Front of a Type 2 charging plug, 20,000 a year. Datum: middle of its face, y up to the flat, depths behind the face; mm.

- Station: 50.7 across at the face, 51.6 at 33.5; flat 18.6 up. Bores 29 deep: 14.5 at (0, 0), (±16, 0), (±8, −13.9); 10 at (±8, 11.2). A bolt enters the flat about 7 back.
- Pins: power at (0, 0) and (±16, 0), with 7.2 seal lands and 9 collars; pilots at (±8, 11.2), with 4.35 and 6. Collars are 2 thick and seat at 35.
- Plate behind the collars: screw holes at (±8, −13.9), (0, 9.2).
- Handle: starts at 43, ledge at 48.2, pilots for 2.5 × 16 screws at (±17, 11.5), (0, −21.4). A gasket on the ledge is squeezed to 1.2.

Any one screw may carry 700 N. Pins reach 110 °C; it rains.

Hot pins and a firm pull call for flame-retardant glass-filled PA6, injection moulded. The outline tapers 0.75° a side, which the standard's two diameters allow. The flat has no draft, so a slide forms it together with the bolt's pocket, 5.5 deep. At 18.5 it is 0.1 under, for an easy fit.

The two lower power bores hold no pin and stay blind. Behind the bore floors the part is cored to a 2.3 wall at the rear rim. Pin seats reach back to 35, with seal bores 0.2 wider than the lands and a lead-in for the O-rings.

The handle's screws go down wells from the face and seat at 44. Round each, a foot 4 wide stands 1.2 behind the rim at 47. The feet set the gasket's squeeze and carry bending into the handle. The gate on the rear rim is drilled off below the surface, so no stub rubs in the handle.

The model, in CadQuery:

```python
"""Nose."""

import math
import cadquery as cq

DRAFT = 0.6
CORE_DRAFT = 0.55
SCREW_PILOT = 2
SCREW_CLEAR = 2.7
NOSE_R, NOSE_FLAT, NOSE_CORNER, NOSE_TAPER = 25.35, 18.5, 12, 0.75  # the flat has no taper, and is 0.1 under
NOSE_LENGTH = 47
NOSE_WALL = 2.3
POWER_BORE, PILOT_BORE, BORE_DEPTH = 14.5, 10, 29
PE, N, L1, L2, L3, CP, PP = (0, 0), (16, 0), (-16, 0), (-8, -13.9), (8, -13.9), (8, 11.2), (-8, 11.2)
WELLS, WELL_D, WELL_DEPTH = [(17, 11.5), (-17, 11.5), (0, -21.4)], 5.8, 44
LOCK_POCKET, LOCK_AT, LOCK_FLOOR = (7, 10), 7.2, 13
FLOOR, PIN_SEAT, COLLAR = 31.5, 35, 2
CORING, CORING_D, CORING_END, TOP_CORING, TOP_CORING_END = [(18.2, -10.5), (-18.2, -10.5)], 4.4, 2.5, (0, 14.2), 14.5
RETAINER_SCREWS = [L2, L3, (0, 9.2)]
GATE_D, GATE_SINK = 3, 0.1
GASKET_GAP = 1.2
FOOT_W = 4
PIN_PLAY = 0.2
POWER_PIN = (6, 7.2, 5, 2, 9, 6, 10)
PILOT_PIN = (3, 4.35, 3, 1.3, 6, 1.5, 8)


def slope(length, angle=DRAFT):
    return length * math.tan(math.radians(angle))


def dee(plane, radius, flat, corner):
    """The Type 2 outline: a circle with a flat on top and rounded corners."""
    centre = cq.Vector(math.sqrt((radius - corner) ** 2 - (flat - corner) ** 2), flat - corner)
    a, b = cq.Vector(centre.x, flat), centre.normalized() * radius
    mid = centre + ((a - centre) + (b - centre)).normalized() * corner
    return (
        plane.moveTo(a.x, a.y)
        .lineTo(-a.x, a.y)
        .threePointArc((-mid.x, mid.y), (-b.x, b.y))
        .threePointArc((0, -radius), (b.x, b.y))
        .threePointArc((mid.x, mid.y), (a.x, a.y))
        .close()
    )


def nose_outline(depth, grow=0):
    taper = slope(depth, NOSE_TAPER)
    plane = cq.Workplane("XY", origin=(0, 0, -depth))
    return dee(plane, NOSE_R + taper + grow, NOSE_FLAT + grow, NOSE_CORNER + taper + grow)


def peg(places, d, root, tip, angle=DRAFT):
    """Drafted round bosses, or the pins that form holes: d across at z = root, narrowing to z = tip."""
    length = abs(tip - root)
    cone = cq.Solid.makeCone(
        d / 2, d / 2 - slope(length, angle), length, cq.Vector(0, 0, root), cq.Vector(0, 0, math.copysign(1, tip - root))
    )
    return cq.Workplane("XY").pushPoints(places).eachpoint(lambda loc: cone.moved(loc), True)


def turned(profile):
    """A body of revolution about z from (radius, z) corners."""
    return cq.Workplane("XZ").polyline(profile).close().revolve(360, (0, 0), (0, 1))


def drilled(d, mouth, bottom):
    """A drilled hole with its 118 degree point."""
    return turned([(0, mouth), (d / 2, mouth), (d / 2, bottom), (0, bottom + math.copysign(slope(d / 2, 31), bottom - mouth))])


sections = [nose_outline(0, -0.5), nose_outline(0.5), nose_outline(NOSE_LENGTH)]
nose = cq.Workplane(obj=cq.Solid.makeLoft([section.val() for section in sections], True))
nose = nose.cut(nose_outline(NOSE_LENGTH, -NOSE_WALL).extrude(NOSE_LENGTH - FLOOR, taper=NOSE_TAPER))

# Pin seats, screw towers, retainer bosses, and three broad feet that stand on the handle: they bear its bending and stop the gasket's squeeze
nose = nose.union(peg([PE, N, L1], 11, -FLOOR, -PIN_SEAT)).union(peg([CP, PP], 8, -FLOOR, -PIN_SEAT))
nose = nose.union(peg(WELLS, 8.4, -FLOOR, -NOSE_LENGTH))
footprint = nose_outline(NOSE_LENGTH, -0.1).extrude(-GASKET_GAP)
for (x, y), angle in zip(WELLS, (45, 135, 270)):
    # Round about each of the nose's screws, and running outward from it
    foot = (
        cq.Workplane("XY")
        .center(3, 0)
        .slot2D(6 + FOOT_W, FOOT_W)
        .extrude(-GASKET_GAP)
        .rotate((0, 0, 0), (0, 0, 1), angle)
        .translate((x, y, -NOSE_LENGTH))
    )
    nose = nose.union(foot.intersect(footprint))
nose = nose.union(peg(RETAINER_SCREWS, 5.8, -FLOOR, -PIN_SEAT - COLLAR))

for places, d in (([PE, N, L1, L2, L3], POWER_BORE), ([CP, PP], PILOT_BORE)):
    nose = nose.cut(peg(places, d + slope(BORE_DEPTH), 0, -BORE_DEPTH))
for places, pin in (([PE, N, L1], POWER_PIN), ([CP, PP], PILOT_PIN)):
    r = (pin[1] + PIN_PLAY) / 2  # the seal's bore, with a lead-in for the O-ring
    bore = turned([(0, -BORE_DEPTH), (r, -BORE_DEPTH), (r, 0.8 - PIN_SEAT), (r + 0.35, -PIN_SEAT), (0, -PIN_SEAT)])
    for x, y in places:
        nose = nose.cut(bore.translate((x, y, 0)))
nose = nose.cut(peg(WELLS, WELL_D, 0, -WELL_DEPTH, CORE_DRAFT))
nose = nose.cut(peg(WELLS, SCREW_CLEAR + 0.05, -NOSE_LENGTH - GASKET_GAP, -WELL_DEPTH))
nose = nose.cut(peg(RETAINER_SCREWS, SCREW_PILOT + 0.05, -PIN_SEAT - COLLAR, -FLOOR + 1.2))
nose = nose.cut(peg(CORING, CORING_D, -FLOOR, -CORING_END))
nose = nose.cut(peg([TOP_CORING], CORING_D - 0.6, -FLOOR, -TOP_CORING_END))

# A drill's point takes the gate off and leaves a dimple, so that no vestige rubs in the handle's collar
nose = nose.cut(
    drilled(GATE_D, 0, -GATE_SINK)
    .rotate((0, 0, 0), (0, 1, 0), 90)
    .translate((NOSE_R + slope(NOSE_LENGTH, NOSE_TAPER), 0, -NOSE_LENGTH))  # on the rear rim
)

# Pocket for the station's locking bolt, with a chamfered mouth
pocket = [
    cq.Sketch()
    .rect(LOCK_POCKET[0] - shrink[0], LOCK_POCKET[1] - shrink[1])
    .vertices()
    .fillet(0.4)
    .moved(cq.Location(cq.Vector(0, 0, NOSE_FLAT - y)))
    for y, shrink in ((NOSE_FLAT, (-0.6, -0.6)), (NOSE_FLAT - 0.5, (0.4, 0.1)), (LOCK_FLOOR, (2.4, 0.3)))
]
nose = nose.cut(cq.Workplane("XZ", origin=(0, NOSE_FLAT, -LOCK_AT)).placeSketch(*pocket).loft(ruled=True))

result = nose
```
